A belt pulley for the solid input shaft of a robot's wrist reducer, under a flat cover. Distances count outward from the shaft's shoulder.

- Shaft: 8 mm, shoulder 12 mm across, end at 9 mm, with an M3 thread in it. A key 3 mm wide and 8 long stands 1.2 mm proud.
- An end screw with a 12 x 1.5 mm washer is to hold the pulley against the shoulder; its head is 1.65 mm high.
- Belt: HTD 5M, 9 mm wide, middle at 5 mm.
- Motor pulley: 20 teeth, same speed wanted, with a rim on the reducer's side only.
- Cover's inner face: at 13.8 mm.
- Up to 1 N m, reversing, at 6000 rpm.
- 300 needed each year.

Equal speed means 20 teeth. The hard part is length: belt, washer and screw head must all fit within 13.8 mm.

With 10 mm of teeth and a 1.5 mm rim, the pulley is 11.5 mm long. Washer and head on top would reach 14.65 mm and strike the cover. I sink the washer 2 mm into the outer face, in a 12.5 mm recess. The head then ends at 12.65 mm, and the washer still bears on the pulley, 0.5 mm clear of the shaft's end.

The rim, 34 mm across, is on the cover's side, since the motor's pulley guards the other.

A broached keyway carries the torque: 1 N m at 4 mm radius is 250 N, or about 26 MPa on the key. The end screw stops axial movement, so no set screws are needed. The body is turned from 6061-T6 and the tooth gaps are milled.

CAD program (FreeCAD, mm):

```python
"""Bend pulley."""

import math
import FreeCAD as App
import Part
from FreeCAD import Vector

SHAFT_KEYS = {8: (3, 1.2), 14: (5, 2), 19: (6, 2.5)}      # DIN 6885: a key's width, and how far it stands proud of that shaft
SHAFT_D = 8
BELT_PITCH = 5
PITCH_LINE = 0.57
PULLEY_FACE, PULLEY_RIM, GROOVE_D, GROOVE_DEPTH = 10, 1.5, 3.2, 2.2
MOTOR_TEETH = 20
END_WASHER = (3.2, 12, 1.5)                # an end screw draws the J5 input pulley against its shaft's shoulder


def keyway_r(shaft_d):
    return shaft_d / 2 + SHAFT_KEYS[shaft_d][1] + 0.3


def keyway(shaft_d, start, end):
    """DIN 6885"""
    width = SHAFT_KEYS[shaft_d][0]
    return Part.makeBox(keyway_r(shaft_d), width, end - start, Vector(0, -width / 2, start))


# An HTD 5M pulley. Heights count from the middle of its teeth; rim and recess lie below.
r = round(MOTOR_TEETH * BELT_PITCH / 2 / math.pi - PITCH_LINE, 2)
rim_r = round(r + 2)
bore = SHAFT_D / 2
recess_r, recess_depth = (END_WASHER[1] + 0.5) / 2, 2
top, under = PULLEY_FACE / 2, -PULLEY_FACE / 2 - PULLEY_RIM
floor = under + recess_depth

outside = [(rim_r, under), (rim_r, -top), (r, -top), (r, top)]
inside = [(recess_r + 0.4, under), (recess_r, under + 0.4), (recess_r, floor),
          (bore + 0.4, floor), (bore, floor + 0.4), (bore, top - 0.4), (bore + 0.4, top)]
profile = [Vector(x, 0, z) for x, z in outside + inside[::-1]]
wheel = Part.Face(Part.makePolygon(profile + profile[:1])).revolve(Vector(0, 0, 0), Vector(0, 0, 1), 360)

# A round-bottomed groove, open outwards
half = GROOVE_D / 2
u0, u1 = r - GROOVE_DEPTH + half, r + GROOVE_D
bottom = Part.Arc(Vector(u0, half, -top), Vector(u0 - half, 0, -top), Vector(u0, -half, -top)).toShape()
sides = Part.makePolygon([Vector(u0, -half, -top), Vector(u1, -half, -top), Vector(u1, half, -top), Vector(u0, half, -top)])
groove = Part.Face(Part.Wire([bottom] + sides.Edges)).extrude(Vector(0, 0, PULLEY_FACE))

grooves = [groove.rotated(Vector(0, 0, 0), Vector(0, 0, 1), 360 * k / MOTOR_TEETH) for k in range(MOTOR_TEETH)]
wheel = wheel.cut(grooves)
wheel = wheel.cut(keyway(SHAFT_D, under, top))

result = wheel
Part.show(result)
```
